A 41 g indoor quadcopter needs one body that carries everything and guards four 40 mm rotors through 2 m falls, at 5 to 35 °C; 50,000 a year. Measured from the floor under its middle, x aft and z up, the motors (10.5 mm bells, three M1.4 threads on a 6.6 mm circle, up to 0.6 N lift each) stand at x, y = ±26.5, z = 9.6, with blade tips at z = 20 to 21. Two 60 x 11 x 6.5 mm cells slide in on edge from the rear, undersides at z = 1.3 and noses at x = -29, under a pad with two 2.4 mm stems at y = ±3.4 that grip 1.6 mm of thickness from z = 14.2; a 30 mm square board, corners on the axes and underside at z = 19.2, rides on 2.7 mm bore sleeves that start at z = 17.5, 18.0 mm out, where 1.4 mm screws hold covers with 2.9 mm sockets at z = 22.5. Under the board hang a USB socket, at x = 12.6 and down to z = 14.2, and four motor sockets, which reach 14.4 mm out toward the motors and, with their plugs, down to z = 13.6. Three 0.7 mm leads run to each plug from its motor, and two 1.6 mm battery leads run aft from the board at about z = 18.

The fall brings 0.041 x 9.81 x 2 = 0.8 J, so the body must bend and recover: PP, which is also light. At this volume it is injection moulded, and I shape it for a two-plate mould without slides.

Each rotor gets a band about 0.8 mm thick from z = 14.2 to 21.5, with about 1.9 mm of air at the blade tips. Six struts of 1.7 x 1 mm hold each motor cup. Toward the middle the bands drop to z = 18.3, 0.9 mm under the board.

The cells rest in two hoops at x = ±6.2, and the pad's rung crosses between them. Hoops and rung don't overlap from above, so the core reaches the hoops' floors. The hoops' inner sides lean 2.5 degrees for release, and their floors are ramped at the rear to lead the cells in.

The posts are 2.9 mm thick at the foot, which grips the sleeves, and have 1.15 mm pilots in which the screws form their own thread.

The part in FreeCAD (millimetres):

```python
"""Frame."""

import math
import FreeCAD as App
import Part
from FreeCAD import Vector

WHEELBASE = 75
ARM = WHEELBASE / 2 / math.sqrt(2)
BOARD_HOLES = 25.5  # square of the board's four notches
POST_CIRCLE = BOARD_HOLES / math.sqrt(2)
DRAFT, LEAST_DRAFT = 1, 0.7
DUCT_FOOT, DUCT_TOP, DUCT_LIP = 14.2, 21.5, 0.8
BORE_FOOT, BORE_TOP, DUCT_WALL = 21.3, 22, 0.75  # radii: the band flares upward
LOW_TOP, LOW_ARC, LOW_WIDE, LOW_RAMP, LOW_WALL = 18.3, 78.5, 25, 2, 1.4  # the band is cut down where it passes the board
LOW_FLAT = 0.25  # and flattened, so that the motor sockets float with the board
TAB_HIGH, TAB_FOOT, TAB_TOP = 3.4, 10, 6.4
LUG_DROP, LUG_ROOT, LUG_TIP = 2.2, 3.6, 1.6
BRIDGE_AT, BRIDGE_WALL, BRIDGE_RIM, BRIDGE_SINK = 27.1, 0.9, 1.1, 0.1
STRUT_WIDE, STRUT_THICK, STRUT_FORK, STRUT_SPREAD = 1.7, 1, 4.2, 22.5
SEAT_FOOT, SEAT_R, SEAT_HIGH, SEAT_WALL, SEAT_GAP, SEAT_HOLE = 8.6, 6, 3.2, 0.8, 4, 3
STRUT_BEND, STRUT_KNEE = 7, 18.5  # radii between which a strut bows up
SEAT_TOP = SEAT_FOOT + STRUT_THICK
RIB_WIDE, RIB_LONG, RIB_TOP, BOSS_D, BOSS_CORE, BOSS_CORE_DEEP = 1.3, 13, 17.5, 5.2, 2.8, 1.8
POST_D, POST_TOP, PILOT_D, PILOT_DEEP = 2.9, 22.5, 1.15, 5.6
BAR_X, BAR_WIDE, BAR_HIGH, BAR_TIE = 9.5, 1.3, 1.6, 3  # under the board, mostly
LEAD_D, LEAD_NOTCH, LEAD_FLOOR = 1.6, 6.6, RIB_TOP - 1  # the battery leads leave above the cells, over the rear rib and through the rear bridge
CELL_ROOM = 13.6
CRADLE_WALL = 1
CRADLE_FLOOR = 1.3
CRADLE_LEAN = 2.5
CELL_ROOM_TOP = CELL_ROOM + 2 * (DUCT_FOOT - CRADLE_FLOOR) * math.tan(math.radians(CRADLE_LEAN))
HOOP_X, HOOP_WIDE, HOOP_RAMP, LEAD_IN = 6.2, 3, 0.6, 25  # hoops, runners and pad lead a cell's nose in at this angle
RUNNER_Y, RUNNER_WIDE, RUNNER_FOOT, RUNNER_END = 5.4, 1, DUCT_FOOT - 1, 20.7  # runners guide the cells and keep them 1 off the USB socket
STOP_X, STOP_THICK, STOP_FOOT, STOP_TOP, STOP_WIDE, STOP_HORN = 29, (1.2, 1.9), 9.9, 16.5, (4, 6), 1.7  # at the stop the cells lie within 1 of the middle
GRIP_BAR = 6
GRIP_BAR_RIB = 0.9
GRIP_STEM = 2.4
MOTOR_CIRCLE = 6.6
MOTOR_CLEAR = 1.6
FAR = 60
Z_AXIS = Vector(0, 0, 1)


def lean(high, angle=DRAFT):
    return high * math.tan(math.radians(angle))


def polar(radius, count, start=0):
    """Places on a circle, with x pointing outward."""
    out = App.Placement(Vector(radius, 0, 0), App.Rotation())
    return [App.Placement(Vector(), App.Rotation(Z_AXIS, start + 360 / count * i)) * out for i in range(count)]


def at_ducts():
    """Each duct's axis, with x pointing away from the middle."""
    return polar(WHEELBASE / 2, 4, 45)


def placed(body, places):
    """A copy of the body at each place."""
    return [body.transformed(place.toMatrix()) for place in places]


def turned(points, arc=360, start=0):
    """A polygon of (radius, z) turned about z."""
    face = Part.Face(Part.makePolygon([Vector(r, 0, z) for r, z in [*points, points[0]]]))
    return face.revolve(Vector(), Z_AXIS, arc).rotated(Vector(), Z_AXIS, start)


def along_x(points, start, end):
    """A polygon of (y, z) extruded from one x to another."""
    face = Part.Face(Part.makePolygon([Vector(start, y, z) for y, z in [*points, points[0]]]))
    return face.extrude(Vector(end - start, 0, 0))


def along_y(points, wide):
    """A polygon of (x, z) extruded to a width about the middle."""
    face = Part.Face(Part.makePolygon([Vector(x, -wide / 2, z) for x, z in [*points, points[0]]]))
    return face.extrude(Vector(0, wide, 0))


def side_edges(body, z):
    """The edges along x at a height, left and right of the middle."""
    return [e for e in body.Edges if abs(e.CenterOfMass.z - z) < 1e-3 and abs(e.CenterOfMass.y) > 0.1]


def rectangle(x, long, wide, z):
    """A rectangle's outline, centred on (x, 0)."""
    a, b = long / 2, wide / 2
    return Part.makePolygon([Vector(x + i * a, j * b, z) for i, j in ((-1, -1), (1, -1), (1, 1), (-1, 1), (-1, -1))])


def ramp(high):
    """The length of a lead-in."""
    return high / math.tan(math.radians(LEAD_IN))


def mirrored(points):
    """A polygon from its right half."""
    return [*points, *[(-a, b) for a, b in reversed(points)]]


def rising_arc(start, end):
    """An arc that leaves its start along x."""
    chord = end - start
    half = math.atan2(chord.z, chord.x)
    r = chord.Length / 2 / math.sin(half)
    middle = start + Vector(r * math.sin(half), 0, r * (1 - math.cos(half)))
    return Part.Arc(start, middle, end).toShape()


def strut():
    """One strut along x from its fork: level, bowed up, and level again where it meets the band."""
    spread = math.radians(STRUT_SPREAD)
    bend, knee, end = (math.sqrt(r**2 - (STRUT_FORK * math.sin(spread)) ** 2) - STRUT_FORK * math.cos(spread) for r in (STRUT_BEND, STRUT_KNEE, BORE_FOOT + DUCT_WALL * 0.6))
    level = DUCT_FOOT - STRUT_THICK / 2
    y = -STRUT_WIDE / 2
    top_bend, low_bend = Vector(bend, y, SEAT_TOP), Vector(bend, y, SEAT_FOOT)
    top_knee, low_knee = Vector(knee - STRUT_THICK / 2, y, level + STRUT_THICK), Vector(knee, y, level)
    root = Part.makePolygon([top_bend, Vector(0, y, SEAT_TOP), Vector(0, y, SEAT_FOOT), low_bend])
    tip = Part.makePolygon([low_knee, Vector(end, y, level), Vector(end, y, level + STRUT_THICK), top_knee])
    outline = Part.Wire([*root.Edges, rising_arc(low_bend, low_knee), *tip.Edges, rising_arc(top_bend, top_knee)])
    return Part.Face(outline).extrude(Vector(0, STRUT_WIDE, 0))


def motor_seat():
    """The motor's cup, on three forked struts."""
    struts = []
    for side in (-1, 1):
        struts += placed(strut().rotated(Vector(), Z_AXIS, side * STRUT_SPREAD), polar(STRUT_FORK, 3, 180))
    top, inner, slope = SEAT_FOOT + SEAT_HIGH, SEAT_R - SEAT_WALL, lean(SEAT_HIGH)
    cup = turned([(SEAT_HOLE / 2, SEAT_FOOT), (SEAT_R + slope, SEAT_FOOT), (SEAT_R, top), (inner, top), (inner - slope, SEAT_TOP), (SEAT_HOLE / 2, SEAT_TOP)])
    seat = cup.multiFuse(struts).removeSplitter()
    gap = Part.makeBox(3, SEAT_GAP, SEAT_HIGH, Vector(-SEAT_R - 1.5, -SEAT_GAP / 2, SEAT_TOP + 0.2))  # the leads' way out
    holes = placed(Part.makeCylinder(MOTOR_CLEAR / 2, SEAT_TOP + 1), polar(MOTOR_CIRCLE / 2, 3))
    return seat.cut([gap, *holes])


def band_piece(foot_r, outline, way):
    """A piece of the band's wall, cut to an outline that is seen along the duct's x."""
    low, high = min(z for _, z in outline), max(z for _, z in outline)
    wide, narrow = (foot_r, foot_r + DUCT_WALL), (foot_r + lean(high - low, LEAST_DRAFT), foot_r + DUCT_WALL - lean(high - low, LEAST_DRAFT))
    below, above = (wide, narrow) if way > 0 else (narrow, wide)
    wall = turned([(below[0], low), (below[1], low), (above[1], high), (above[0], high)], start=90)
    face = along_x(mirrored(outline), 0, way * FAR)
    face = face.makeFillet(0.7, side_edges(face, high if way > 0 else low))
    return wall.common(face)


def post(spine, rib_top):
    """A post on its boss, with a rib across to both ducts and one outward to the bridge."""
    high = RIB_TOP - DUCT_FOOT
    section = mirrored([(RIB_WIDE / 2, DUCT_FOOT), (RIB_WIDE / 2 - lean(high), rib_top)])
    body = turned([(0, DUCT_FOOT), (BOSS_D / 2 + lean(high), DUCT_FOOT), (BOSS_D / 2, RIB_TOP), (POST_D / 2, RIB_TOP), (POST_D / 2 - lean(POST_TOP - RIB_TOP, LEAST_DRAFT), POST_TOP), (0, POST_TOP)])
    return body.multiFuse([along_y(section, RIB_LONG), along_x(section, 0, spine)]).removeSplitter()


def band_notch():
    outline = mirrored([(LOW_WIDE / 2, LOW_TOP), (LOW_WIDE / 2 + 2 * LOW_RAMP, 2 * DUCT_TOP - LOW_TOP)])
    notch = along_x(outline, -BORE_FOOT / 2, -BORE_FOOT / 2 - FAR)
    return notch.common(Part.makeCylinder(BORE_FOOT + LOW_WALL + 1.5, FAR, Vector(0, 0, -FAR / 2)))


def lead_notch():
    """The battery leads' way through the rear bridge."""
    section = mirrored([(LEAD_NOTCH / 2, LEAD_FLOOR), (LEAD_NOTCH / 2 + lean(POST_TOP - LEAD_FLOOR, 3), POST_TOP)])
    notch = along_x(section, POST_CIRCLE + BOSS_D / 2, BRIDGE_AT)
    return notch.makeFillet(LEAD_D / 2, side_edges(notch, LEAD_FLOOR))


def hoop_room():
    """The room in one hoop, whose floor is ramped toward the rear."""
    rear = HOOP_WIDE / 2
    room = along_x(mirrored([(CELL_ROOM / 2 - lean(CRADLE_FLOOR, CRADLE_LEAN), 0), (CELL_ROOM_TOP / 2, DUCT_FOOT)]), -HOOP_WIDE, HOOP_WIDE)
    floor = along_y([(-HOOP_WIDE, 0), (HOOP_WIDE, 0), (HOOP_WIDE, CRADLE_FLOOR - HOOP_RAMP), (rear, CRADLE_FLOOR - HOOP_RAMP), (rear - ramp(HOOP_RAMP), CRADLE_FLOOR), (-HOOP_WIDE, CRADLE_FLOOR)], 2 * CELL_ROOM)
    return room.cut(floor)


def hoop():
    foot = rectangle(0, HOOP_WIDE, CELL_ROOM + 2 * CRADLE_WALL, 0)
    top = rectangle(0, HOOP_WIDE + 2 * lean(DUCT_FOOT), CELL_ROOM_TOP + 2 * BAR_WIDE, DUCT_FOOT)
    return Part.makeLoft([foot, top], True).cut(hoop_room())


def runner():
    """From a cross bar to a duct, ramped at both ends."""
    start, run, top = BAR_X - BAR_WIDE / 2, ramp(DUCT_FOOT - RUNNER_FOOT), DUCT_FOOT + BAR_HIGH
    rib = along_y([(start, top), (start, DUCT_FOOT), (start + run, RUNNER_FOOT), (RUNNER_END - run, RUNNER_FOOT), (RUNNER_END, DUCT_FOOT), (RUNNER_END, top)], RUNNER_WIDE)
    return rib.makeFillet(0.3, side_edges(rib, RUNNER_FOOT))


def at_stems():
    return [Vector(0, side * CELL_ROOM / 4, DUCT_FOOT) for side in (-1, 1)]


def cradle():
    """Two hoops under a ladder, whose corners are tied to the ducts and whose middle rung carries the pad."""
    rail = (CELL_ROOM_TOP + BAR_WIDE) / 2

    def slab(long, wide, high, x=0, z=DUCT_FOOT):
        return Part.makeBox(long, wide, high, Vector(x - long / 2, -wide / 2, z))

    tray = slab(2 * BAR_X + BAR_WIDE, 2 * rail + BAR_WIDE, BAR_HIGH)
    tray = tray.cut(slab(2 * BAR_X - BAR_WIDE, CELL_ROOM_TOP, BAR_HIGH))
    bars = [slab(GRIP_BAR, 2 * rail, BAR_HIGH)]
    for x, y in ((1, 1), (-1, 1), (-1, -1), (1, -1)):
        tie = slab(BAR_TIE, BAR_WIDE * math.sqrt(2), BAR_HIGH, BAR_TIE / 2)
        tie.rotate(Vector(), Z_AXIS, math.degrees(math.atan2(y, x)))
        bars.append(tie.translated(Vector(x * BAR_X, y * rail, 0)))
    tray = tray.multiFuse(bars).removeSplitter()
    tray = tray.cut([Part.makeCylinder(GRIP_STEM / 2, BAR_HIGH, stem) for stem in at_stems()])

    parts = []
    for side in (-1, 1):
        parts.append(slab(GRIP_BAR_RIB, 2 * rail, GRIP_BAR_RIB, side * (GRIP_BAR - GRIP_BAR_RIB) / 2, DUCT_FOOT + BAR_HIGH))
        parts.append(hoop().translated(Vector(side * HOOP_X, 0, 0)))
        for rib in placed(runner(), polar(0, 2)):
            parts.append(rib.translated(Vector(0, side * RUNNER_Y, 0)))
    return tray.multiFuse(parts).removeSplitter()


def cell_stop(root):
    """The front spine runs on through the bridge, whose lip is at root, and holds a tab across both cells' noses."""
    lip, end = DUCT_TOP - DUCT_LIP, STOP_X + STOP_THICK[0] / 2
    start = POST_CIRCLE + BOSS_CORE / 2 + 0.4
    outline = [(start, DUCT_FOOT), (start + ramp(DUCT_FOOT - RUNNER_FOOT), RUNNER_FOOT), (end, RUNNER_FOOT), (end, STOP_TOP), (root + 0.5, STOP_TOP), (root + 0.1, lip),
               (root - 1, lip), (root - 1, DUCT_FOOT)]
    spine = along_y([(-x, z) for x, z in outline], STOP_HORN)
    sections = []
    for z, thick, wide in ((STOP_FOOT, STOP_THICK[0], STOP_WIDE[0]), (DUCT_FOOT, STOP_THICK[1], STOP_WIDE[1]), (STOP_TOP, STOP_THICK[0], STOP_HORN)):
        sections.append(rectangle(-STOP_X - lean(abs(DUCT_FOOT - z)) - thick / 2, thick, wide, z))
    return spine.fuse(Part.makeLoft(sections, True, True)).removeSplitter()


POSTS = polar(POST_CIRCLE, 4, 180)  # front, left, rear, right

lip, outer_foot, outer_top = DUCT_TOP - DUCT_LIP, BORE_FOOT + DUCT_WALL, BORE_TOP + DUCT_WALL
gap_foot, gap_top, low_r = ARM - outer_foot + BRIDGE_SINK, ARM - outer_top + BRIDGE_SINK, BORE_FOOT + LOW_WALL

# ducts, thicker toward the middle, and the bridges between them
ducts = placed(turned([(0, DUCT_FOOT), (outer_foot, DUCT_FOOT), (outer_top + lean(DUCT_LIP), lip), (outer_top, DUCT_TOP), (0, DUCT_TOP)], start=180), at_ducts())
ducts += placed(turned([(BORE_FOOT - 1, DUCT_FOOT), (low_r, DUCT_FOOT), (low_r - lean(DUCT_TOP - DUCT_FOOT, LEAST_DRAFT), DUCT_TOP), (BORE_FOOT - 1, DUCT_TOP)], LOW_ARC, 180 - LOW_ARC / 2), at_ducts())
frame = ducts[0].multiFuse(ducts[1:])
flat = Part.makeBox(1, LOW_WIDE / 2, DUCT_TOP, Vector(-1, -LOW_WIDE / 4, -DUCT_TOP / 2))
flat.rotate(Vector(), Vector(0, 1, 0), LEAST_DRAFT)
flat.translate(Vector(LOW_FLAT - low_r, 0, DUCT_FOOT))
frame = frame.cut(placed(flat, at_ducts()))
bridge = turned([(gap_foot, DUCT_FOOT), (gap_foot + BRIDGE_WALL, DUCT_FOOT), (gap_top + BRIDGE_RIM, DUCT_TOP), (gap_top, DUCT_TOP), (gap_top, lip)], 180, 90)
frame = frame.multiFuse(placed(bridge, polar(BRIDGE_AT, 4)))
frame = frame.cut(lead_notch())

# a boss between each two ducts, tied to them and to their bridge
posts = []
for place, rib_top in zip(POSTS, (RIB_TOP, RIB_TOP, LEAD_FLOOR, RIB_TOP)):
    posts += placed(post(BRIDGE_AT - gap_foot - BRIDGE_WALL / 2 - POST_CIRCLE, rib_top), [place])
frame = frame.multiFuse(posts)
frame = frame.fuse(cradle())
frame = frame.fuse(cell_stop(BRIDGE_AT - gap_top))

bore = turned([(0, DUCT_FOOT), (BORE_FOOT, DUCT_FOOT), (BORE_TOP, DUCT_TOP), (0, DUCT_TOP)])
frame = frame.cut(placed(bore, at_ducts()))
frame = frame.cut(placed(band_notch(), at_ducts()))
frame = frame.multiFuse(placed(motor_seat(), at_ducts()))
tab = band_piece(BORE_TOP, [(TAB_FOOT / 2, DUCT_TOP), (TAB_TOP / 2, DUCT_TOP + TAB_HIGH)], 1)  # a skid for when it lies on its back
lug = band_piece(BORE_FOOT + 0.2, [(LUG_TIP / 2, DUCT_FOOT - LUG_DROP), (LUG_ROOT / 2, DUCT_FOOT)], -1)  # the motor's leads pass under this lug
frame = frame.multiFuse(placed(tab, at_ducts()) + placed(lug, at_ducts()))

pilot = turned([(0, POST_TOP - PILOT_DEEP), (PILOT_D / 2 - lean(PILOT_DEEP, LEAST_DRAFT), POST_TOP - PILOT_DEEP), (PILOT_D / 2, POST_TOP - 0.3), (PILOT_D / 2 + 0.2, POST_TOP), (0, POST_TOP)])
core = Part.makeCone(BOSS_CORE / 2, BOSS_CORE / 2 - 0.2, BOSS_CORE_DEEP, Vector(0, 0, DUCT_FOOT))
frame = frame.cut(placed(pilot, POSTS) + placed(core, POSTS))

result = frame.removeSplitter()
Part.show(result)
```
